We need the flexible seal over a push button on an outdoor crane control. It keeps rain and oil (IP65) out of the panel hole and the moving parts. Heights are from the panel's face.

- Panel: 22.5 mm hole with a notch reaching 13 mm from the centre.
- Fixed guide: 22 mm shank; 27.8 mm flange between heights 0.8 and 3 once tightened. Inside, a funnel narrows from 23.6 mm at height 3 to 17 mm at 0.
- Moving plunger, 16 mm wide: top at 5.9, with an 11.4 mm round recess down to 4.3.
- Moving cap: 14.8 mm wide at 6.7, 17.5 mm from 7.8 to its top at 8.5; a 9.6 mm hub reaches down to 4.3.

Cap and plunger go down 6 mm together. The seal should add no more than about 3 N. Buttons stand 32 mm apart. −15 to +60 °C; 80,000 a year.

Oil and a 6 mm stroke call for soft nitrile, 50 Shore A, pressed and peeled off its core. It must be a weathering grade: outdoors, ozone and sunlight crack plain nitrile, and a cracked boot lets the rain in. Side wall and roof are 0.8 mm thick to keep the force low. The 3.4 mm shoulder radius starts the fold, which then goes down into the guide's funnel. The 3 N remains to be tested.

There are two seals. At the bottom a 1 mm lip lies under the flange and is squeezed to 0.8 mm. Beyond the panel's notch it has only about 0.9 mm of width to seal on. The skirt is moulded 0.3 mm small in radius, so it grips the flange.

At the top an inner bead, 1.2 mm thick, sits in the 0.9 mm gap between hub and recess, a 25% squeeze. It is 1 mm deep in a 1.6 mm recess, so the displaced rubber has somewhere to go. The rim is moulded 28.9 mm wide and stretches to about 29.5 mm on the flange, so neighbours clear each other by 2.5 mm.

CAD program (CadQuery, mm):

```python
"""Boot."""

import cadquery as cq

SHANK_R = 11
RUBBER, SQUEEZED, STRETCH, MEMBRANE = 1, 0.8, 0.3, 0.8
BOOT_R, BOOT_H, FACE_R, FACE_Z, FACE_SEAT_R, FACE_RIM = 14.25, 8.5, 8.75, 6.7, 7.4, 7.8
FLANGE_R, HUB_R, PLUNGER_TOP = 13.9, 4.8, FACE_Z - MEMBRANE
EYE_R = HUB_R + 0.9

bore, groove, eye = SHANK_R - STRETCH, FLANGE_R - STRETCH, HUB_R - STRETCH
pocket, floor, inside, roof = FACE_R + 0.2, FACE_SEAT_R + 0.1, BOOT_R - MEMBRANE, BOOT_H - MEMBRANE
lip = (SQUEEZED - RUBBER) / 2  # clamped under the guide's flange, it seals the panel hole

outline = [
    (bore, lip), (BOOT_R + 0.2, lip), (BOOT_R + 0.2, 3), (BOOT_R, 3.2), (BOOT_R, BOOT_H), (pocket, BOOT_H), (pocket, FACE_RIM), (floor, FACE_Z),
    (eye, FACE_Z), (eye, PLUNGER_TOP - 1), (EYE_R, PLUNGER_TOP - 1), (EYE_R, PLUNGER_TOP),  # inner bead
    (floor + 0.3, PLUNGER_TOP), (pocket + 1.2, roof), (inside, roof), (inside, 3.2), (groove, 3), (groove, lip + RUBBER), (bore, lip + RUBBER),
    (bore, lip),
]
section = cq.Sketch().polygon(outline)
for (x, z), r in (((BOOT_R, BOOT_H), 3.4), ((inside, roof), 3.4 - MEMBRANE), ((pocket, BOOT_H), 0.5), ((BOOT_R + 0.2, lip), 0.6)):
    section = section.reset().vertices(cq.selectors.NearestToPointSelector((x, z, 0))).fillet(r)
section = section.reset()

# A sketch in radius and height, revolved about z.
result = cq.Workplane("XZ").placeSketch(section).revolve(360, (0, 0, 0), (0, 1, 0))
```
